Inside a robot's column, a weight on the lift chain offsets an arm of 145 kg, or 170 kg with its load, so that the drive has less than 800 N to hold; it should be no heavier than that calls for, since the whole robot is craned in. Measured from the column's axis, the free shaft runs from 59 mm behind to 120 mm ahead and 130 mm to either side, with height for a 320 mm tall body, and the chain pulls 53 mm ahead of the axis. Guides at top and bottom run on two rods 71 mm behind the axis and 92 mm to either side, the travel is 1,540 mm at 500 mm/s, and 60 weights are needed a year.

To leave under 800 N, the weight needs at least 170 - 800 / 9.81 = 88.5 kg. A plain steel block of 170 x 250 x 270 mm weighs 90 kg and leaves about 785 N. Full balance of the loaded arm at this cross-section would take a block about 510 mm tall, far more than the shaft allows. Concrete or loose plates would need a frame and more room.

The section nearly fills the shaft, with 4 to 5 mm of air on each side. It is sawn from S235 billet, with no machined faces.

Two M12 threads for the chain's anchor studs lie 26 mm either side of the chain's line, which is 23 mm ahead of the block's middle. That tilts the block with about 20 N m, which the guides take easily over 270 mm of height. Four M8 threads each in top and bottom hold the guides.

The part in CadQuery (millimetres):

```python
"""Counterweight. The origin is the middle of its top face, 30 mm ahead of the column's axis; x points ahead and z up."""

import math
import cadquery as cq


def both(value):
    return -value, value


PITCH = {4: 0.7, 5: 0.8, 6: 1, 8: 1.25, 10: 1.5, 12: 1.75, 16: 2}
DRILL_POINT = 118
SHAFT_X = 110
CHAIN_PITCH = 19.05
SPROCKET_TEETH = 19
SPROCKET_R = CHAIN_PITCH / 2 / math.sin(math.pi / SPROCKET_TEETH)
WRAP_LINKS = 10
CHAIN_BACK_X = SPROCKET_R * math.cos(math.radians(360 * WRAP_LINKS / SPROCKET_TEETH))
ANCHOR_HOLES, ANCHOR_SCREW = [(x, 0) for x in both(26)], 12
WEIGHT_X, WEIGHT_SIZE = 30, (170, 250, 270)
STUD_IN = 22
RODS = [(-71, y) for y in both(92)]
SHOE_SCREWS = [(45, 0), (75, 0)]


def point_of(d):
    return d / 2 / math.tan(math.radians(DRILL_POINT / 2))


def core_of(d):
    return math.ceil((d - PITCH[d]) * 10 - 0.51) / 10 if d != 8 else 6.8


def tap(plane, points, d, depth):
    """Blind threads; the core drill goes three pitches deeper."""
    core, floor = core_of(d), depth + 3 * PITCH[d]
    cutter = (
        cq.Workplane("XZ")
        .polyline([(0, 0), (d / 2, 0), (d / 2, -depth), (core / 2, -depth), (core / 2, -floor), (0, -floor - point_of(core))])
        .close()
        .revolve(360, (0, 0, 0), (0, 1, 0))
        .val()
    )
    return cq.Workplane(plane).pushPoints(points).eachpoint(lambda loc: cutter.moved(loc))


WEIGHT_TAP = 20
STUD_TAP = STUD_IN + 3
WEIGHT_SHOE_HOLES = [(x + u - WEIGHT_X, y + v) for x, y in RODS for u, v in SHOE_SCREWS]
WEIGHT_ANCHOR_HOLES = [(SHAFT_X + CHAIN_BACK_X + x - WEIGHT_X, y) for x, y in ANCHOR_HOLES]

TOP = cq.Plane((0, 0, 0), (1, 0, 0), (0, 0, 1))
BOTTOM = cq.Plane((0, 0, -WEIGHT_SIZE[2]), (1, 0, 0), (0, 0, -1))

result = (
    cq.Workplane("XY")
    .rect(WEIGHT_SIZE[0], WEIGHT_SIZE[1])
    .extrude(-WEIGHT_SIZE[2])
    .cut(tap(TOP, WEIGHT_SHOE_HOLES, 8, WEIGHT_TAP))
    .cut(tap(BOTTOM, WEIGHT_SHOE_HOLES, 8, WEIGHT_TAP))
    .cut(tap(TOP, WEIGHT_ANCHOR_HOLES, ANCHOR_SCREW, STUD_TAP))
)
```
